Job: join a gearmotor's shaft to the crank pin that works a toy robot's legs. Two per robot, 6,000 a year.

Datum: the shaft's end face, outward positive.

- Shaft: 5.4 mm diameter with two flats 3.7 apart, 7.5 mm of it free outside the chassis wall. An M2.5 thread in its end takes a retaining screw.
- Pin: steel, parallel to the shaft and 9 mm from it. Its knurled root is 5 mm in diameter and 8 long, with a groove 4 in diameter and 1.5 wide. The root ends at a shoulder 5 mm outward of the datum, where the bars begin.
- Load: 0.4 N m when a leg is held, in either direction, which is 44 N on the pin, up to 4.85 mm beyond the shoulder.
- Room: 19 mm radius, but 11 mm from -4.5 inward, where a bracket and its screw heads stand on the chassis wall; the wall itself is at -7.5.
- Indoors, with no lubrication or upkeep.

The pin must never work loose, so I mould the disc round its knurled root. The groove locks it endways. Acetal is tough and flows well round the insert, and 6,000 a year carries a small mould.

The disc is 28 mm across and 2.5 thick. An 8.6 mm hub reaches 6 mm behind it and gives the flats 7 mm of length, stopping 0.5 mm short of the chassis wall. At 0.4 N m the edges of the flats press with about 22 MPa, which acetal bears. The hole has 0.1 mm over the shaft, and a 1.5 mm floor takes the end screw.

The pin pulls sideways beyond its shoulder, so its root needs depth. A boss stands 3.5 mm ahead of the disc and 3 mm behind it and surrounds the full 8 mm, with 1 mm closing the end. Behind the disc, a 4 mm rib ties boss to hub. The rim, hub and bosses have 1° of draft and their roots 0.5 mm radii. Three spare 4.2 mm holes lie on the pin's circle.

CAD program (OpenSCAD, mm):

```openscad
// Crank disc. Its outer face lies on z = 0, 1.5 mm outward of the shaft's end face, with the hub behind it. The pin's boss stands out on both sides.

$fn = 96;
eps = 0.01;

HOLE = 4.2;  // M4 screws and toy-brick pins
THROW = 9;
SHAFT_D = 5.4;
SHAFT_FLATS = 3.7;
DISC_D = 28;
DISC_T = 2.5;
HUB_D = 8.6;
HUB_L = 6;
HUB_FLOOR = 1.5;
// round the pin, ahead of the disc and behind it
BOSS_D = 8.6;
BOSS_OUT = 3.5;
BOSS_BACK = 3;
BOSS_RIB = 4;
PIN_ROOT_D = 5;
PIN_ROOT_L = 8;
PIN_GROOVE_D = 4;
PIN_GROOVE_W = 1.5;
PIN_GROOVE_Z = -5.5;
CRANK_SCREW_HOLE = 2.9;
BORE_CHAMFER = 0.3;
ROOT_R = 0.5;
DRAFT = 1;
SINK = 1;  // how far ribs and bosses reach into the disc

// One side of a rib or boss that stands on y = 0, from its filleted root up to its top.
function side(x, height, draft) =
    let (cx = x - ROOT_R * tan(draft) + ROOT_R / cos(draft), steps = 16)
    concat(
        [[cx, -SINK]],
        [for (i = [0 : steps])
            let (a = 270 - (90 - draft) * i / steps)
            [cx + ROOT_R * cos(a), ROOT_R + ROOT_R * sin(a)]],
        [[x - height * tan(draft), height]]
    );

module boss(d, height) {
    rotate_extrude()
        polygon(concat([[0, -SINK]], side(d / 2, height, DRAFT), [[0, height]]));
}

module rib(length, width, height) {
    right = side(width / 2, height, 0);
    left = [for (i = [len(right) - 1 : -1 : 0]) [-right[i][0], right[i][1]]];
    rotate([90, 0, 90])
        linear_extrude(length)
            polygon(concat(right, left));
}

// A bore with two flats, from z = 0 up to its chamfered mouth at z = depth.
module double_d(d, flats, depth) {
    r = d / 2;
    f = flats / 2;
    flare = BORE_CHAMFER + eps;
    intersection() {
        union() {
            cylinder(r = r, h = depth);
            translate([0, 0, depth - BORE_CHAMFER])
                cylinder(r1 = r, r2 = r + flare, h = flare);
        }
        rotate([90, 0, 90])
            linear_extrude(2 * d, center = true)
                polygon([
                    [-f, -eps], [f, -eps],
                    [f, depth - BORE_CHAMFER], [f + flare, depth + eps],
                    [-f - flare, depth + eps], [-f, depth - BORE_CHAMFER]
                ]);
    }
}

module facing_down(offset = 0) {
    mirror([0, 0, 1])
        translate([0, 0, offset])
            children();
}

// The crank pin's knurled root. The shoulder lies on z = 0.
module pin_root() {
    root = PIN_ROOT_D / 2;
    groove = PIN_GROOVE_D / 2;
    rotate_extrude()
        polygon([
            [0, -PIN_ROOT_L], [root, -PIN_ROOT_L],
            [root, PIN_GROOVE_Z], [groove, PIN_GROOVE_Z],
            [groove, PIN_GROOVE_Z + PIN_GROOVE_W], [root, PIN_GROOVE_Z + PIN_GROOVE_W],
            [root, eps], [0, eps]
        ]);
}

difference() {
    union() {
        facing_down()
            cylinder(r1 = DISC_D / 2, r2 = DISC_D / 2 - DISC_T * tan(DRAFT), h = DISC_T);
        facing_down(DISC_T) {
            boss(HUB_D, HUB_L);
            translate([THROW, 0, 0])
                boss(BOSS_D, BOSS_BACK);
            rib(THROW, BOSS_RIB, BOSS_BACK);
        }
        translate([THROW, 0, 0])
            boss(BOSS_D, BOSS_OUT);
    }

    facing_down(HUB_FLOOR)
        double_d(SHAFT_D + 0.1, SHAFT_FLATS + 0.1, DISC_T + HUB_L - HUB_FLOOR);

    translate([0, 0, -DISC_T])
        cylinder(d = CRANK_SCREW_HOLE, h = DISC_T + eps);
    for (a = [90, 180, 270])
        rotate([0, 0, a])
            translate([THROW, 0, -DISC_T - eps])
                cylinder(d = HOLE, h = DISC_T + 2 * eps);

    translate([THROW, 0, BOSS_OUT])
        pin_root();
}
```
